Inside a robot's wrist, a short shaft takes the drive from a mitre gear to the wheel that turns the tool. Positions run along the shaft from the mitre pair's apex.

- Mitre gear: bore 12 mm, hub's back face at 26.5, with a keyway for a 4 × 4 × 12 mm key.
- Bearings: 12 × 21 × 5 mm from 27 to 32, and 12 × 28 × 8 mm from 61 to 69. A loose spacer lies between their inner rings.
- Wheel to be driven: module 1, 77 teeth, profile shift −0.3, from 77 to 87, 48 mm away. The ratio must be 77:19.
- Torque: 3.7 N m rated, 9.9 N m peak, both ways.
- The shaft goes in from the wheel's end with both bearings on it, and is pressed through the mitre gear, which is laid in place first.
- Oil bath. The shop can't grind tooth flanks.
- 400 shafts a year.

Nineteen teeth of module 1 leave a root diameter of 17.1 mm. A separate pinion on a 12 mm shaft would have 2.5 mm of metal under its teeth, and less than 1 mm over a keyway. So pinion and shaft are one piece.

The pinion has a profile shift of +0.3, to match the wheel at 48 mm. It is 11 mm long and covers the wheel's whole face. Behind it a 16 mm collar rests on the larger bearing's inner ring; being smaller than the root, it lets the hob run out.

All the rest is 12 mm across, so bearings, spacer and gear go on from the far end. The key's seat is 2.5 mm deep.

The pinion overhangs its bearing. At the peak its 1.1 kN bends the shaft by 1,100 × 17 / 170 = 110 MPa at the bearing's middle, which is moderate.

16MnCr5 is turned, hobbed and case-hardened for hard teeth on a tough core. The seats are then ground true to the pitch line.

The model, in build123d:

```python
"""Tilt shaft."""

import math
from collections import namedtuple
from build123d import *

LEAD_IN = 0.5
RING_FIT = 0.01  # bearing seats: shafts k5, housings N7
KEYS = {"Key": (6, 18, 3.5, 2.8), "Axis 3 key": (5, 16, 3, 2.3), "Mitre key": (4, 12, 2.5, 1.8),
        "Small key": (3, 8, 1.8, 1.4)}  # DIN 6885 A: width, length, depth in the shaft and in the hub
TILT_KEY = ("Mitre key", 12, 20)
Gear = namedtuple("Gear", "module teeth shift start end thinning", defaults=(0.02,))
PINION6 = Gear(1, 19, 0.3, 76, 87)


def top(z):
    """Sketch plane with the coordinates x, y."""
    return Plane.XY.offset(z)


def side(y):
    """Sketch plane with the coordinates x, z."""
    return Plane.XZ.offset(-y)


def front(x):
    """Sketch plane with the coordinates y, z."""
    return Plane.YZ.offset(x)


def rounded(corners):
    """The wheels of a polygon with rounded corners."""
    corners = [(*c, 0)[:3] for c in corners]
    if sum(a[0] * b[1] - a[1] * b[0] for a, b in zip(corners, corners[1:] + corners[:1])) < 0:
        corners.reverse()
    wheels = []
    for before, (u, v, r), after in zip(corners[-1:] + corners, corners, corners[1:] + corners[:1]):
        back, on = Vector(before[0] - u, before[1] - v).normalized(), Vector(after[0] - u, after[1] - v).normalized()
        turn = on.cross(back).Z
        centre = Vector(u, v) + (back + on) * (r / abs(turn) if r else 0)
        wheels.append((centre.X, centre.Y, math.copysign(r, turn)))
    return wheels


def inset(wheels, by):
    return [(u, v, r - by) for u, v, r in wheels]


def sketch(plane, wheels):
    """The face inside a belt round the wheels."""
    if len(wheels) == 1:
        u, v, r = wheels[0]
        return plane * Face(Wire.make_circle(r, Plane((u, v, 0))))
    pairs = list(zip(wheels, wheels[1:] + wheels[:1]))
    ways = [math.atan2(b[1] - a[1], b[0] - a[0]) + math.asin((a[2] - b[2]) / math.dist(a[:2], b[:2])) for a, b in pairs]

    def touch(wheel, way):
        return wheel[0] + wheel[2] * math.sin(way), wheel[1] - wheel[2] * math.cos(way)

    edges = []
    for k, (a, b) in enumerate(pairs):
        if a[2]:
            wrap = (ways[k] - ways[k - 1]) % math.copysign(math.tau, a[2])
            edges.append(Edge.make_three_point_arc(touch(a, ways[k - 1]), touch(a, ways[k - 1] + wrap / 2), touch(a, ways[k])))
        edges.append(Edge.make_line(touch(a, ways[k]), touch(b, ways[k])))
    return plane * Face(Wire(edges))


def prism(view, wheels, start, end):
    return Solid.extrude(sketch(view(start), wheels), view(end).origin - view(start).origin)


VIEW = {"X": front, "Y": side, "Z": top}
WAY = {sign + axis: Vector(*[int(sign + "1") * (axis == a) for a in "XYZ"]) for sign in "+-" for axis in "XYZ"}


def seat(way, level, at=(0, 0)):
    """A place on a face that looks the given way; its z stands out of the face."""
    plane = VIEW[way[1]](level)
    return Location(Plane(plane.from_local_coords(tuple(at)), x_dir=plane.x_dir, z_dir=WAY[way]))


def spun(corners, axis="Z", at=(0, 0)):
    """A solid of revolution from the corners (radius, level, rounding) of its half section."""
    return seat("+" + axis, 0, at) * Solid.revolve(sketch(Plane.XZ, rounded(corners)), 360, Axis.Z)


def stepped(start, steps, inward):
    """The points (radius, z) along the steps of a shaft (inward -1) or a bore (+1), with a chamfer on each outer edge."""
    points, radii = [], [d / 2 for d, _ in steps]
    for k, (r, z0, z1) in enumerate(zip(radii, [start] + [z for _, z in steps], [z for _, z in steps])):
        first, last = [min(LEAD_IN, max(0, (radii[n] - r) * inward)) if 0 <= n < len(steps) else LEAD_IN for n in (k - 1, k + 1)]
        points += [(r + inward * first, z0), (r, z0 + first), (r, z1 - last), (r + inward * last, z1)]
    return [p for p, q in zip(points, [(-1, -1)] + points) if math.dist(p, q) > 1e-6]


def half_section(start, outer, inner=()):
    inside = stepped(start, inner, 1) if inner else [(0, start), (0, outer[-1][1])]
    return sketch(Plane.XZ, rounded(stepped(start, outer, -1) + inside[::-1]))


Cut = namedtuple("Cut", "kind way level at d depth rise cored pitch", defaults=(0, 0, 0, 0, 0))


def pocketed(way, floor, wheels, rise=5):
    return Cut("pocket", way, floor, wheels, rise=rise)


def cutters(cut):
    """What a machined feature takes away."""
    r, point = cut.d / 2, math.tan(math.radians(20))
    if cut.kind in ("face", "pocket"):
        return [prism(VIEW[cut.way[1]], cut.at, cut.level, cut.level + int(cut.way[0] + "1") * cut.rise)]
    if cut.kind == "groove":
        outer, inner = [prism(VIEW[cut.way[1]], inset(cut.at, by), cut.level, cut.level - int(cut.way[0] + "1") * cut.depth) for by in (-r, r)]
        return [outer - inner]
    if cut.kind == "slot":  # an arc about the origin, between two places
        first, second = [Vector(p) for p in cut.at]
        with BuildSketch(VIEW[cut.way[1]](cut.level), mode=Mode.PRIVATE) as slot:
            SlotArc(Edge.make_three_point_arc(first, (first + second).normalized() * first.length, second), cut.d)
        return [Solid.extrude(slot.sketch.face(), -WAY[cut.way] * cut.depth)]
    if cut.kind == "spigot":
        corners = [(r, 0), (cut.cored / 2, 0), (cut.cored / 2, cut.rise), (r, cut.rise)]
    elif cut.kind in ("bore", "lead"):
        corners = [(0, 0), (r + LEAD_IN, 0), (r, -LEAD_IN), (r, -cut.depth)]
        corners += [(0, -cut.depth)] if cut.d > 12 else [(r - 0.1, -cut.depth), (r - 0.1, -cut.depth - 0.6), (0, -cut.depth - 0.6 - (r - 0.1) * point)]
    elif cut.kind in ("sink", "back"):
        corners = [(0, -cut.depth), (r, -cut.depth), (r, cut.rise), (0, cut.rise)]
    elif cut.kind == "drill":
        corners = [(0, 1), (r, 1), (r, -cut.depth), (0, -cut.depth - r * point)]
    else:
        core, deep = r - cut.pitch / 2, cut.depth + 2 * cut.pitch
        corners = [(0, 1), (r, 1), (r, -cut.depth), (core, -cut.depth), (core, -deep), (0, -deep - core * point)]
    tool = spun(corners)
    return [seat(cut.way, cut.level, at) * tool for at in cut.at]


def machine(cuts, place=Location()):
    """Cuts the features out of the part that is being built."""
    add([place * tool for cut in cuts for tool in cutters(cut)], mode=Mode.SUBTRACT)


def key_outline(name, middle=0):
    wide, long, *_ = KEYS[name]
    return [(0, middle + way * (long - wide) / 2, wide / 2) for way in (-1, 1)]


def key_seat(name, d, middle):
    return pocketed("+X", d / 2 - KEYS[name][2], key_outline(name, middle), KEYS[name][2] + 0.5)


def tip(gear):
    return gear.module * (gear.teeth + 2 + 2 * gear.shift)


def half_tooth(module, teeth, shift, thinning, radius):
    """Half the angle that an involute tooth of 20 degrees takes up at a radius."""
    alpha, pitch = math.radians(20), module * teeth / 2
    at = math.acos(min(1, pitch * math.cos(alpha) / radius))
    return (module * (math.pi / 2 + 2 * shift * math.tan(alpha)) - thinning) / (2 * pitch) + math.tan(alpha) - alpha - math.tan(at) + at


def tooth_gaps(gear):
    """The faces of the gaps between a gear's teeth; a tooth stands on +x."""
    outer = tip(gear) / 2
    root = outer - 2.25 * gear.module
    foot = max(root + 0.2 * gear.module, gear.module * gear.teeth / 2 * math.cos(math.radians(20)))

    def point(k, hand, radius):
        angle = math.tau * k / gear.teeth + hand * half_tooth(*gear[:3], gear.thinning, radius)
        return radius * math.cos(angle), radius * math.sin(angle), gear.start

    gaps = []
    for k in range(gear.teeth):
        a, b = [[point(n, hand, r) for r in (root, foot, (foot + outer) / 2, outer + 0.03 * gear.module)] for n, hand in ((k, 1), (k + 1, -1))]
        over = point(k + 0.5, 0, outer + 0.3 * gear.module)
        gaps.append(Face(Wire([Edge.make_line(a[0], a[1]), Edge.make_three_point_arc(*a[1:]), Edge.make_three_point_arc(a[3], over, b[3]),
                               Edge.make_three_point_arc(*b[:0:-1]), Edge.make_line(b[1], b[0]), Edge.make_line(b[0], a[0])])))
    return gaps


def hob(gear):
    """Cuts the teeth into the part that is being built."""
    extrude(tooth_gaps(gear), gear.end - gear.start, dir=(0, 0, 1), mode=Mode.SUBTRACT)


TILT_SHAFT = (12.5, [(12 + RING_FIT, 69), (16, PINION6.start), (tip(PINION6), PINION6.end)])


def point(place, *xyz):
    return [round(v, 4) for v in (place * Pos(*xyz)).position]


with BuildPart() as shaft:
    revolve(half_section(*TILT_SHAFT), Axis.Z)
    machine([key_seat(*TILT_KEY)])
    hob(PINION6)

result = shaft.part
```
